One of these sits in each rotor pod of a toy quadcopter and holds a motor and a rotor shaft in mesh.

Origin on the rotor axis at floor level, +x outward, mm. The motor is a can of 8.5 x 20, upright at x -9.6, with its shaft end down at z 10.8; a 3 mm nose and a 3.5 mm pinion pass below it. Centre distance is critical, as the teeth are module 0.3. Two bushes, 4 outside and 2.5 long, start at z 9.5 and z 29.5; shaft parts run 0.2 from their outer faces. A gear of 16.9 turns below z 8.5.

The pod gives three bosses at z 13: (0, ±12) and (-19.5, 0). It is 15 in radius there, open toward -x into the arm. A screw column, 10.8 x 4.8, stands at x 16.2 up to z 16.6.

Loads: 0.52 N up, 5.4 mN m, and a hand pressing on the propeller. The motor sheds 0.8 W in hover and 1.6 W at full throttle, and must not turn in its seat. We need 800,000 a year.

Centre distance comes first, so motor socket and bearing tube are one moulding. PA6-GF30 stays stiff beside the warm can, and its glass limits the swelling that damp would cause.

Bought cans and bushes vary a little. Their seats are 0.1 mm larger in diameter, with six crush ribs that grip by 0.1 mm on the motor and 0.06 on the bushes. The tube's closed wall can bear less than the motor's socket, which is split by windows. Those 4.5 mm windows let air reach the can and glue get in, and the glue stops it from turning. A shoulder at z 10.8 sets its height.

The bushes stand 0.3 mm proud of the tube, so the turning parts touch bronze only. A thin ring, 14.6 mm in radius, with three spokes ties tube and lugs together. The spokes are 3.4 mm deep at the tube, where a hand's push bends them most. The ring forms a saddle round the screw column.

CAD program (build123d, mm):

```python
"""Motor carrier. A spoked ring round the bearing tube, with the motor's socket toward -x"""

import math
from build123d import *

RIB = 0.9
DRAFT = 1
SEAT_DRAFT = 0.6
CLEAR = 1.8
COLUMN_D = 4.8
POD_SCREW = 13.2
MODULE = 0.3
PINION_TEETH = 9
GEAR_TEETH = 55
CENTRES = MODULE * (PINION_TEETH + GEAR_TEETH) / 2
MOTOR_D = 8.5
MOTOR_Z = 10.8
BUSH_D = 4
BUSH_LONG = 2.5
BUSH_PROUD = 0.3
BUSH_Z = (9.5, 29.5)
SEAT_PLAY, CRUSH_RIBS, CRUSH_D = 0.1, 6, 1  # bushes and motor stand clear of their seats and crush the ribs in them
MOTOR_PRESS, BUSH_PRESS = 0.1, 0.06  # the motor's socket is split and springs; the closed tube round a bush bears less
DECK_Z, DECK, RING_R, RING_HIGH, TUBE_D, SOCKET_WALL, SOCKET_TOP = 13, 1.2, 14.6, 1.4, 5.8, 0.85, 20
SPOKE_WIDE, SPOKE_DEEP, SPOKE_END, LUG_D = 1, 3.4, 10.2, 4.8
MOTOR_SEAT, SOCKET_WINDOW = 2.8, 4.5  # the parallel part of its socket, where it is glued, and the gaps that let air to the can
CARRIER_SCREWS = [(0, 12), (0, -12), (-19.5, 0)]  # from the rotor axis


def tan(degrees):
    return math.tan(math.radians(degrees))


def peg(d, free, root, draft=DRAFT):
    """A drafted round boss or core pin on the z axis, d across at its free end."""
    wide = d + 2 * abs(root - free) * tan(draft)
    return Solid.make_cone(wide / 2, d / 2, abs(root - free), Plane((0, 0, root), z_dir=(0, 0, free - root)))


def rod(d, z0, z1):
    return Solid.make_cylinder(d / 2, z1 - z0, Plane.XY.offset(z0))


def rib(long, wide, free, root, oval=False, draft=DRAFT):
    """A drafted rib or blade of steel about the z axis, long by wide at its free end."""
    grow = 2 * abs(root - free) * tan(draft)
    with BuildPart() as blade:
        with BuildSketch(Plane((0, 0, root), (1, 0, 0), (0, 0, free - root))):
            (SlotOverall if oval else Rectangle)(long + grow, wide + grow)
        extrude(amount=abs(root - free), taper=draft)
    return blade.part


def ribbed_seat(d, press, z0, z1, mouth=None):
    """The room for a round part that is pressed in between crush ribs, which are parallel all along. The wall behind them is drafted from z1 to its mouth."""
    with BuildPart() as seat:
        add(rod(d + SEAT_PLAY, z0, z1))
        if mouth:
            add(peg(d + SEAT_PLAY, z1, mouth, SEAT_DRAFT))
        with PolarLocations((d - press + CRUSH_D) / 2, CRUSH_RIBS, 30):
            add(rod(CRUSH_D, z0, mouth or z1), mode=Mode.SUBTRACT)
    return seat.part


foot, top = BUSH_Z[0] + BUSH_PROUD, BUSH_Z[1] + BUSH_LONG - BUSH_PROUD
socket, tab = MOTOR_D + 2 * SOCKET_WALL, CARRIER_SCREWS[2][0]
motor_seat = ribbed_seat(MOTOR_D, MOTOR_PRESS, MOTOR_Z, MOTOR_Z + MOTOR_SEAT, SOCKET_TOP)
bush_seats = [ribbed_seat(BUSH_D, BUSH_PRESS, foot, BUSH_Z[0] + BUSH_LONG), ribbed_seat(BUSH_D, BUSH_PRESS, BUSH_Z[1], top)]
with BuildPart() as carrier:
    with BuildSketch(Plane.XY.offset(DECK_Z)):
        Circle(RING_R)
        Circle(RING_R - RIB, mode=Mode.SUBTRACT)
        with Locations((POD_SCREW + 3, 0)):  # a saddle round the pod's screw column
            SlotOverall(COLUMN_D + 6.5 + 2 * RIB, COLUMN_D + 0.5 + 2 * RIB)
            SlotOverall(COLUMN_D + 6.5, COLUMN_D + 0.5, mode=Mode.SUBTRACT)
        Circle(RING_R, mode=Mode.INTERSECT)
    extrude(amount=RING_HIGH)
    with BuildSketch(Plane.XY.offset(DECK_Z)):
        with Locations(*CARRIER_SCREWS):
            Circle(LUG_D / 2)
        with Locations(((tab - CENTRES) / 2, 0)):
            Rectangle(-tab - CENTRES, LUG_D)
    extrude(amount=DECK)
    for turn in (0, 90, -90):  # spokes, deeper at the tube, which bear a hand's push on the propeller
        with BuildSketch(Plane.XZ.rotated((0, 0, turn))):
            Polygon((0, DECK_Z), (SPOKE_END, DECK_Z), (SPOKE_END, DECK_Z + RING_HIGH), (TUBE_D / 2, DECK_Z + SPOKE_DEEP), (0, DECK_Z + SPOKE_DEEP), align=None)
        extrude(amount=SPOKE_WIDE / 2, both=True)
    add(peg(TUBE_D - 0.3, top, DECK_Z, SEAT_DRAFT))
    add(peg(TUBE_D - 0.1, foot, DECK_Z, SEAT_DRAFT))
    with Locations((-CENTRES / 2, 0)):
        add(rib(CENTRES - 3, RIB, SOCKET_TOP - 1, DECK_Z, draft=SEAT_DRAFT))
    with Locations((-CENTRES, 0)):
        add(peg(socket, SOCKET_TOP, DECK_Z, SEAT_DRAFT))
        add(peg(socket, foot, DECK_Z, SEAT_DRAFT))
        add(motor_seat, mode=Mode.SUBTRACT)
        add(rod(4.4, foot, MOTOR_Z), mode=Mode.SUBTRACT)
        add(peg(MOTOR_D - MOTOR_PRESS - 0.1, SOCKET_TOP - 0.6, SOCKET_TOP, 20), mode=Mode.SUBTRACT)
        add(rib(SOCKET_WINDOW, 2 * socket, DECK_Z + RING_HIGH + 0.3, SOCKET_TOP), mode=Mode.SUBTRACT)
    add(peg(2.8, BUSH_Z[0], top, SEAT_DRAFT), mode=Mode.SUBTRACT)
    add(bush_seats, mode=Mode.SUBTRACT)
    add(peg(BUSH_D - BUSH_PRESS - 0.04, foot + 0.3, foot, 25), mode=Mode.SUBTRACT)
    add(peg(BUSH_D - BUSH_PRESS - 0.04, top - 0.3, top, 25), mode=Mode.SUBTRACT)
    with Locations(*CARRIER_SCREWS):
        add(rod(CLEAR, DECK_Z, DECK_Z + DECK), mode=Mode.SUBTRACT)

result = carrier.part
```
